This axle crosses a pool cleaner under water. It turns the brush and carries drive from the near wheel to the far one. Distances are from the middle plane and apply to both ends.

- Brush: clips on a hexagon 8 mm across flats, between side walls whose inner faces stand at 95 mm.
- Fitting: the axle goes in endwise through 10 mm wall holes before the bushes are pressed in.
- Bushes: bore 8.2 mm, from 100.3 to 107.8 mm.
- Drive pins: 4 x 24 mm, pressed crosswise at 111.1 mm, parallel to each other.
- Wheel hubs end at 134.1 mm; a size 6 E-clip to DIN 6799 holds each, its inner face at 134.3 mm.
- End caps: bore 7.5 mm, stop at 140.5 mm, with barbs closing to 6.9 mm diameter at 137.2 to 137.5 mm.
- Jam load: 5.6 N m, with 150 N sideways on each wheel at 122 mm; 45 rpm in use.
- Set down on one wheel: 84 N at 142 mm, without torque.
- Chlorinated or salted water.
- 50,000 a year.

The brush wants a hexagon and the bushes want a round, so I start from 8 mm hexagon bar in 316, which stands pool water, and turn only the ends. The bar is 9.2 mm over its corners and still passes the 10 mm wall holes.

Each end is turned to 7.95 mm from 98.5 mm outwards, which keeps the hexagon's shoulder 1.8 mm clear of the bush. The reamed cross hole is the weakest place: 5.6 N m on 56 mm³ is about 100 N/mm² in shear, and 150 N × 11 mm on 14 mm³ adds up to 120 N/mm² in bending. The 14 mm³ are for bending in the plane of the hole, which leaves 49 mm⁴ with its edge 3.4 mm from the centre. Setting down on one wheel gives more bending, 84 N × 31 mm on 14 mm³, or 190 N/mm². The jam's shear and bending together come to √(120² + 3 × 100²), or 210 N/mm². Cold-drawn 316 yields at 350 N/mm² or more, so it should bear each case with a factor of about 1.7. The hole's edges see higher peaks than these sums show, so both are to be tested.

Outside the hub come a 6 mm groove for the E-clip and a 7.5 mm tip with a 6.7 mm groove, 1.4 mm wide, for the cap's barbs. Both ends are alike, so the 281 mm axle can go in either way round.

CAD program (build123d, mm):

```python
"""Brush axle. Hexagon bar with turned ends; it takes the drive to the far side, and the brush, a spare of its own, clips onto it."""

from build123d import *

THIN = 2.4  # wheels, plates, covers
WHEEL_IN = 101
PIN_D = 4
NOTCH = PIN_D + 0.2
FLANGE_W = 14.5
WEB = FLANGE_W - THIN + 0.1
AXLE_D, AXLE_TIP_D, AXLE_END, AXLE_HEX = 7.95, 7.5, 140.5, 8  # axles
CLIP_D, CLIP_T, CLIP_AT = 6, 0.7, 134.3
AXLE_SHOULDER = 98.5
AXLE_PIN = WHEEL_IN + WEB - NOTCH / 2
SNAP_D, SNAP_AT, SNAP_W = 6.7, 136.4, 1.4  # the axle's groove for the end cap's barbs


def outline(*corners):
    """A flat face through corners (u, v); a third number rounds that corner."""
    with BuildSketch() as sketch:
        Polygon(*[c[:2] for c in corners], align=None)
        for u, v, radius in (c for c in corners if len(c) == 3):
            fillet(sketch.vertices().sort_by_distance((u, v, 0))[0], radius)
    return sketch.sketch


def turned(*corners):
    """A body of revolution about Z through corners (radius, z)."""
    with BuildPart() as body:
        revolve(Plane.XZ * outline(*corners), Axis.Z)
    return body.part


def axle_end(start):
    """The corners of an axle's outer end, with its E-clip groove to DIN 6799 and a grooved tip for the cap; lengths count from start."""
    r, tip, groove, snap, end = AXLE_D / 2, AXLE_TIP_D / 2, CLIP_AT - start, SNAP_AT - start, AXLE_END - start
    return [(r, groove), (CLIP_D / 2, groove), (CLIP_D / 2, groove + CLIP_T + 0.05), (tip, groove + CLIP_T + 0.05), (tip, snap), (SNAP_D / 2, snap), (SNAP_D / 2, snap + SNAP_W), (tip, snap + SNAP_W),
            (tip, end - 0.6), (tip - 0.6, end), (0, end)]


with BuildPart() as axle:
    with BuildSketch():
        RegularPolygon(AXLE_HEX / 2, 6, major_radius=False)
    extrude(amount=AXLE_SHOULDER)
    add(turned((0, AXLE_SHOULDER), (AXLE_D / 2, AXLE_SHOULDER), *axle_end(0)))
    with Locations((0, 0, AXLE_PIN)):
        Cylinder(PIN_D / 2, 2 * AXLE_D, rotation=(0, 90, 0), mode=Mode.SUBTRACT)  # H7, for a pin to ISO 2338
    mirror(about=Plane.XY)

result = axle.part
```
